Above the brewing chamber of a coffee machine, this crosspiece backs a sprung head that must give way by 9 mm and then come to rest solidly. It fits between two upright 4 mm plates, 74.6 mm apart and reaching 26 mm to each side of the brewing axis, with 5.5 mm holes for M5 screws 14 mm to each side of that axis and 25 mm above the top of the resting head; the head is 49.8 mm across, its 10 mm stem slides through the crosspiece and ends 41 mm above the head's top in a hose elbow 18 mm across, which stops on the crosspiece when the head is down, and a spring 22 mm across sits round the stem, 33 mm long at rest and 24 mm when the head has come up. Brew pressure then pushes the head against the piece with 2,360 N in hot, damp air, and 400 are needed a year.

The spring sets the size, not the force. With the head fully up, 24 mm of spring has to disappear, so the underside gets a pocket 23 mm wide and 24 mm deep. Another 8 mm of metal above it guides the stem in a 10.1 mm bore, which makes the bar 32 mm high. The head lands on the flat ring round the pocket.

With 44 mm of width, 2,360 N at mid-span bends the bar to only about 11 MPa. Aluminium 6061 is ample, and it mills quickly in three set-ups.

Each end has two M5 threads, 12 mm deep, at mid-height, which leaves the underside 9 mm above the resting head. The four screws share the load at 590 N each, and two to an end keep the bar from turning. Its length matches the gap between the plates, so it also spaces them. Anodising protects it from steam.

The part in FreeCAD (millimetres):

```python
"""Head bar."""

import FreeCAD as App
import Part
from FreeCAD import Vector

UP = Vector(0, 0, 1)
BOTH = (-1, 1)
PITCH = {3: 0.5, 4: 0.7, 5: 0.8, 6: 1, 8: 1.25, 16: 2}
CHAMBER = (62, 74)
SIDE_IN = CHAMBER[1] / 2 + 0.3
STEM_D = 10
HEAD_BAR = (44, 32)
HEAD_POCKET = 24
SPRING_D = 22
HEAD_SCREW_V = 14


def drill(part, points, way, d, depth, blind=False):
    """Holes from these points in the part; a blind one ends in the drill's point."""
    for at in points:
        part = part.cut(Part.makeCylinder(d / 2, depth, at, way))
        if blind:
            core = d - PITCH[d] if blind == "tapped" else d
            part = part.cut(Part.makeCone(core / 2, 0, 0.3 * core, at + way * depth, way))
    return part


part = Part.makeBox(HEAD_BAR[0], 2 * SIDE_IN, HEAD_BAR[1], Vector(-HEAD_BAR[0] / 2, -SIDE_IN, -HEAD_BAR[1] / 2))
part = part.makeFillet(2, [e for e in part.Edges if e.BoundBox.ZLength > HEAD_BAR[1] / 2])

bottom = Vector(0, 0, -HEAD_BAR[1] / 2)
part = drill(part, [bottom], UP, STEM_D + 0.1, HEAD_BAR[1])
part = drill(part, [bottom], UP, SPRING_D + 1, HEAD_POCKET)
for s in BOTH:
    part = drill(part, [Vector(k * HEAD_SCREW_V, s * SIDE_IN, 0) for k in BOTH], Vector(0, -s, 0), 5, 12, "tapped")

result = part
Part.show(result)
```
